Design the part that holds the stator of a robot joint's motor and, on its back, the brake and encoder. z = 0 is its front face; angles are about the shaft.

- Front: a flange with a Ø115 × 1.5 pilot, Ø139 outside; six M4 screws on Ø130 from 30°
- Stator: Ø115, z = 6 to 29, bonded; 4.8 Nm peak; winding ends, Ø110, reach z = 34 and need 1 mm
- Rear bearing: 37 mm outside, z = 30 to 37, free to slide, with 1.5 mm behind it for an 80 N spring
- Back face at z = 40: brake, 3.8 Nm, three M4 on Ø74 from 0°; spacers, three M3 on Ø94 from 60°; heat bracket, two M4 on Ø108 at 257° and 283°
- Encoder pillars: Ø4 roots at radius 46.5, at 20°, 110° and 160°, true to the bearing
- Motor leads leave at radius 50, 210°
- Housing bore Ø142
- 1,000 a year

Stator, rear bearing and encoder must share one axis, so one piece holds all three. I turn it from a 6061 slug, which also leads the heat of winding and bracket to the housing.

The Ø115 bore takes the pilot in front and the stator behind it. It ends in a 1 mm shoulder at z = 29 that sets the stator's depth. The wall round it is 2.5 mm, which leaves the six screw heads room on a 4 mm foot.

A ring-shaped pocket, Ø43 to Ø112.8, runs back to z = 35 and clears the winding ends by 1 mm. It leaves a 5 mm back for the threads and a 3 mm wall round the bearing. That seat is Ø37.02, so the spring can push the bearing, and a lip at z = 38.5 backs the spring.

The pillar holes are reamed to Ø4, true to the bearing seat. An 8 × 16 mm slot lets the leads out.

CAD program (CadQuery, mm):

```python
"""Large motor carrier."""

import math
import cadquery as cq

LEAD, EDGE = 0.5, 0.3  # lead-in chamfer, broken edge
CARRIER_WALL, CARRIER_FOOT, CARRIER_BACK, BEARING_LIP = 2.5, 4, 5, 1.5
NOSE_WALL = 3
SPRING_SLIP = 0.02
READER_FEET = (20, 160, 110)
PILLAR_D = 6
PILLAR_ROOM = 1.5
PILLAR_PIN = 4
MOTOR_LEAD_ANGLE = 210

BRAKE_D = 84
REAR_BEARING_D = 37
STATOR_D = 115
MOTOR_D = 139

# Stations from the carrier's foot
STACK, NOSE, BACK = 29, 30, 40


def polar(r, angle):
    return (r * math.cos(math.radians(angle)), r * math.sin(math.radians(angle)))


stator_r = STATOR_D / 2
motor_r = MOTOR_D / 2
body_r = stator_r + CARRIER_WALL
seat_r = (REAR_BEARING_D + SPRING_SLIP) / 2
lip_r = seat_r - 2
pillar_r = (BRAKE_D + PILLAR_D) / 2 + PILLAR_ROOM

# The ring-shaped pocket round the rear bearing: inside, outside
room_in = REAR_BEARING_D / 2 + NOSE_WALL
room_out = stator_r - 1.1

# Holds the stator; its back is the rear flange, with rear bearing, brake, spacers and the read head's pillars.
carrier = (
    cq.Workplane("XZ")
    .polyline([
        (stator_r, LEAD),
        (stator_r + LEAD, 0),
        (motor_r - EDGE, 0),
        (motor_r, EDGE),
        (motor_r, CARRIER_FOOT),
        (body_r, CARRIER_FOOT),
        (body_r, BACK - EDGE),
        (body_r - EDGE, BACK),
        (lip_r + EDGE, BACK),
        (lip_r, BACK - EDGE),
        (lip_r, BACK - BEARING_LIP),
        (seat_r, BACK - BEARING_LIP),
        (seat_r, NOSE + LEAD),
        (seat_r + LEAD, NOSE),
        (room_in, NOSE),
        (room_in, BACK - CARRIER_BACK),
        (room_out, BACK - CARRIER_BACK),
        (room_out, NOSE),
        (stator_r - 1, NOSE),
        (stator_r - 1, STACK),
        (stator_r, STACK),
    ])
    .close()
    .revolve(360, (0, 0), (0, 1))
)

foot = cq.Workplane("XY", origin=(0, 0, CARRIER_FOOT))
back = cq.Workplane("XY", origin=(0, 0, BACK))

# Slot for the motor leads
carrier = (
    carrier.copyWorkplane(back)
    .pushPoints([polar(50, MOTOR_LEAD_ANGLE)])
    .slot2D(16, 8, MOTOR_LEAD_ANGLE + 90)
    .cutBlind(-CARRIER_BACK)
)

# Motor bolts
carrier = carrier.copyWorkplane(foot).polarArray(65, 30, 360, 6).hole(4.5, CARRIER_FOOT)

# Threads for the brake, the posts and the bridge
carrier = carrier.copyWorkplane(back).polarArray(37, 0, 360, 3).hole(4, CARRIER_BACK)
carrier = carrier.copyWorkplane(back).polarArray(47, 60, 360, 3).hole(3, CARRIER_BACK)
carrier = (
    carrier.copyWorkplane(back)
    .pushPoints([polar(54, 257), polar(54, 283)])
    .hole(4, CARRIER_BACK)
)

# Pins of the read head's pillars
carrier = (
    carrier.copyWorkplane(back)
    .pushPoints([polar(pillar_r, angle) for angle in READER_FEET])
    .hole(PILLAR_PIN, CARRIER_BACK)
)

result = carrier
```
